- Front half of a hand-operated three-jaw lathe chuck: guides the jaws and centres their drive ring. Millimetres; depths from the front face, radii from the axis.
- Jaws at 30°, 150°, 270°: 27 wide, 16.47 at the waist (depth 9.985 to 20.015), teeth to depth 29.2. Each works only in its own slot.
- Drive ring: bore 82, outside 152, depth 26.34 to 47.96.
- Rear half: spigot 153.99, to depth 48; joint plane at 56; six M10 screws on a 177 circle from 0°, reaching depth 44; 6 mm dowel at radius 88.5, 30°, reaching depth 49.
- Pinion sleeves: 36.025 across, in the joint plane at 90°, 210°, 330°; locking half rings 42 across, 3.04 thick, at radius 88.
- Three 7/16 inch spindle screws on a 61.91 circle from 96°; 38 mm bar passes through.
- Ball oiler 8.05 x 9; badge 20.5 x 0.76.
- Loads: 20 kN per jaw, 75 mm lever; 12.2 kN sideways from the ring.
- Coolant, chips; 3,000 a year.

The jaws' tipping moment and sliding wear settle the material: a 42CrMo4 forging at 30 HRC, with the guide ribs induction-hardened and ground. Each 27.6 mm slot has a 10 mm thick rib on both walls, 16.5 mm apart, which gives the jaw's waist 0.03 mm of play. The slots run out through the rim, so a T-slot cutter passes and the jaws can leave. One, two or three dots in the floor number them.

The hub is 81.98 mm, 0.02 under the ring's bore. The ring presses on it with 12,200 / (82 × 17.5) = 8.5 MPa, so it can stay at 30 HRC and be fine-turned. Hub, pocket floor, 154 mm spigot seat and joint face are turned in one chucking, to keep them true to each other.

Sleeve seats and dowel hole are bored with the rear half bolted on. The half-ring slots are 3.3 mm wide with coned mouths, because the rings enter blind as the halves close. The bore is 42 mm.

CAD program (FreeCAD, mm):

```python
"""Front body."""

import FreeCAD as App
import Part
from FreeCAD import Vector
from math import cos, radians, sin, tan

HUB_PLAY = 0.02
EDGE = 0.5  # edge break
BODY_R, BODY_DEPTH, BORE_R = 100, 80, 21
RIM_BEVEL, RIM_BEVEL_DEPTH = 1, 4
SEAM = 56  # the halves meet on the pinions' axes
HUB_R, HUB_END = 41, 48
POCKET_R, POCKET_FLOOR = 77, 26.3
BODY_SCREW_R = 88.5
BODY_SCREWS = 6
DOWEL_ANGLE = 30
DOWEL_D = 6
DOWEL_FLOOR = 48
BADGE_R = 83
BADGE_ANGLE = 90
RECESS_D = 21
RECESS_DEPTH = 1
OILER_R, OILER_ANGLE, OILER_D = 41.5, -45, 8
OILER_SEAT = 10
OILWAY_D = 4
OILWAY_DEPTH = 28
OIL_GROOVE_D = 10
OIL_GROOVE_R = 45
MOUNT_R, MOUNT_ANGLE, MOUNT_D, MOUNT_CBORE_D, MOUNT_CBORE_DEPTH = 61.91 / 2, 96, 12, 17.5, 12
SCREW_D = 10
SCREW_PITCH = 1.5
CORE_D, THREAD_DEPTH, CORE_DEPTH = SCREW_D - SCREW_PITCH, 14.5, 19
JAW_ANGLES = (30, 150, 270)
SLOT_W, SLOT_DEPTH = 27.6, 29.5
RIB_GAP, RIB_FRONT, RIB_BACK = 16.5, 10, 20
MARK_D = 2.5
MARK_PITCH = 4
MARK_R = 90
TOE_R = 55
PINION_ANGLES = (90, 210, 330)
PINION_END = 98
SLEEVE_D = 36
MOUTH_ANGLE, MOUTH_H = 30, 3  # the seats are countersunk in the rim
PILOT_D = 12
PILOT_FLOOR = 40.5
SEAT_FLOOR = TOE_R - 0.2
RING_AT = 88
RING_D = 42
RING_SLOT_W = 3.3
RING_PLAY = 0.3
RING_LEAD_D = 5.5


def polar(radius, angle, z=0):
    return Vector(radius * cos(radians(angle)), radius * sin(radians(angle)), z)


def marks(number):
    """Where the dots of a jaw's number lie along their row."""
    return [MARK_PITCH * (i - (number - 1) / 2) for i in range(number)]


def section(points):
    """A closed profile in the XZ plane."""
    corners = [Vector(x, 0, z) for x, z in points]
    return Part.Face(Part.makePolygon(corners + corners[:1]))


def pinion_place(angle):
    """z runs out along the pinion, and -x points to the drive ring."""
    turn = App.Placement(Vector(), App.Rotation(Vector(0, 0, 1), angle))
    return turn * App.Placement(Vector(0, 0, -SEAM), App.Rotation(Vector(0, 1, 0), 90))


def at_pinions(shapes):
    """Copies of the shapes at every pinion."""
    return [shape.transformed(pinion_place(angle).toMatrix())
            for angle in PINION_ANGLES for shape in shapes]


def joint_bores():
    bores = at_pinions([
        Part.makeCylinder(PILOT_D / 2, PINION_END - PILOT_FLOOR, Vector(0, 0, PILOT_FLOOR)),
        Part.makeCylinder(SLEEVE_D / 2, PINION_END - SEAT_FLOOR, Vector(0, 0, SEAT_FLOOR)),
        Part.makeCone(SLEEVE_D / 2, SLEEVE_D / 2 + MOUTH_H * tan(radians(MOUTH_ANGLE)), MOUTH_H,
                      Vector(0, 0, PINION_END))])
    bores.append(Part.makeCylinder(DOWEL_D / 2, BODY_DEPTH - DOWEL_FLOOR,
                                   polar(BODY_SCREW_R, DOWEL_ANGLE, -BODY_DEPTH)))
    return bores


body = section([
    (BORE_R + EDGE, 0), (BODY_R - RIM_BEVEL, 0), (BODY_R, -RIM_BEVEL_DEPTH),
    (BODY_R, EDGE - SEAM), (BODY_R - EDGE, -SEAM), (POCKET_R + EDGE, -SEAM), (POCKET_R, EDGE - SEAM),
    (POCKET_R, -POCKET_FLOOR), (HUB_R - HUB_PLAY / 2, -POCKET_FLOOR),
    (HUB_R - HUB_PLAY / 2, EDGE - HUB_END), (HUB_R - EDGE, -HUB_END),
    (BORE_R + EDGE, -HUB_END), (BORE_R, EDGE - HUB_END), (BORE_R, -EDGE),
]).revolve(Vector(), Vector(0, 0, 1), 360)

# Numbered jaw slots, with a guide rib on each wall
wall = [(SLOT_W / 2 + EDGE, 0), (SLOT_W / 2, -EDGE),
        (SLOT_W / 2, -RIB_FRONT), (RIB_GAP / 2, -RIB_FRONT),
        (RIB_GAP / 2, -RIB_BACK), (SLOT_W / 2, -RIB_BACK), (SLOT_W / 2, -SLOT_DEPTH)]
corners = [Vector(0, y, z) for y, z in wall] + [Vector(0, -y, z) for y, z in reversed(wall)]
slot = Part.Face(Part.makePolygon(corners + corners[:1])).extrude(Vector(BODY_R + 1, 0, 0))
for number, angle in enumerate(JAW_ANGLES, 1):
    body = body.cut(slot.rotated(Vector(), Vector(0, 0, 1), angle))
    body = body.cut([
        Part.makeCone(0, MARK_D / 2, MARK_D / 2, polar(MARK_R + mark, angle, -SLOT_DEPTH - MARK_D / 2))
        for mark in marks(number)])

body = body.cut(joint_bores())

# Half ring slots, with a lead-in at both mouths
body = body.cut(at_pinions([
    Part.makeCylinder(RING_D / 2 + RING_PLAY, RING_SLOT_W, Vector(0, 0, RING_AT - RING_SLOT_W / 2))]))
body = body.cut([
    Part.makeCone(RING_LEAD_D / 2, 0, RING_LEAD_D / 2, Vector(x, RING_AT, -SEAM)).rotated(
        Vector(), Vector(0, 0, 1), angle - 90)
    for angle in PINION_ANGLES for x in (-SLEEVE_D / 2, SLEEVE_D / 2)])

for i in range(3):
    angle = MOUNT_ANGLE + i * 120
    body = body.cut(Part.makeCylinder(MOUNT_D / 2, SEAM, polar(MOUNT_R, angle, -SEAM)))
    body = body.cut(Part.makeCylinder(MOUNT_CBORE_D / 2, MOUNT_CBORE_DEPTH,
                                      polar(MOUNT_R, angle, -MOUNT_CBORE_DEPTH)))
    for size, depth in ((MOUNT_CBORE_D, 0), (MOUNT_D, MOUNT_CBORE_DEPTH)):
        body = body.cut(Part.makeCone(size / 2, size / 2 + EDGE, EDGE, polar(MOUNT_R, angle, -depth - EDGE)))

body = body.cut(Part.makeCylinder(RECESS_D / 2, RECESS_DEPTH, polar(BADGE_R, BADGE_ANGLE, -RECESS_DEPTH)))
body = body.cut(Part.makeCone(RECESS_D / 2, RECESS_D / 2 + EDGE, EDGE, polar(BADGE_R, BADGE_ANGLE, -EDGE)))

body = body.cut(Part.makeCylinder(OILWAY_D / 2, OILWAY_DEPTH, polar(OILER_R, OILER_ANGLE, -OILWAY_DEPTH)))
body = body.cut(Part.makeCylinder(OILER_D / 2, OILER_SEAT, polar(OILER_R, OILER_ANGLE, -OILER_SEAT)))
body = body.cut(Part.makeCylinder(OIL_GROOVE_D / 2, HUB_END,
                                  polar(OIL_GROOVE_R, OILER_ANGLE, -POCKET_FLOOR - HUB_END)))

for i in range(BODY_SCREWS):
    place = polar(BODY_SCREW_R, i * 360 / BODY_SCREWS, -SEAM)
    body = body.cut(Part.makeCylinder(SCREW_D / 2, THREAD_DEPTH, place))
    body = body.cut(Part.makeCylinder(CORE_D / 2, CORE_DEPTH, place))

result = body
Part.show(result)
```
